The deck of a cutting table is levelled on threaded studs that pass upright through thin-walled steel tubes. A nut above and a nut below lock each stud to its tube. This part keeps the nuts from crushing the tube.

- Tube: mild steel, 80 mm square, 2 mm wall. It is drilled through to suit the part.
- Stud: M12, free to move up and down through the part while it is adjusted.
- Nuts: M12, 18 mm across flats, one against the tube's upper face and one against its lower face.
- Clamping force between the nuts: up to 10 kN.
- The part must stay in the tube when the stud is taken out.
- 2880 are needed each year.

Squeezed by 10 kN, the 2 mm walls of the tube would dish before the nuts locked. A sleeve as long as the tube is high, 80 mm, takes that force from nut to nut.

Its bore of 13 mm gives an M12 stud 0.5 mm all round. Its outside of 18 mm equals the nut's width across flats, so the whole end of the sleeve lies under the nut. The ring has 122 mm² of section, and 10 kN stresses it to 82 MPa, about a third of S235's yield.

Precision tube of 18 x 2.5 already has both diameters, so at 2880 a year the only work is a square saw cut at each end. Mild steel can be welded to the tube, which keeps the sleeve in place when the stud is out. The nuts seat on the sleeve alone, so the weld also carries the deck's load into the tube. Its bead lies under the nuts' rims and must be ground flush before they go on.

CAD program (CadQuery, mm):

```python
"""Stud sleeve."""

import cadquery as cq

BEARER = 80
STUD_SLEEVE_D = 18
STUD_SLEEVE_WALL = 2.5

result = (
    cq.Workplane("XY")
    .circle(STUD_SLEEVE_D / 2)
    .circle(STUD_SLEEVE_D / 2 - STUD_SLEEVE_WALL)
    .extrude(BEARER)
)
```
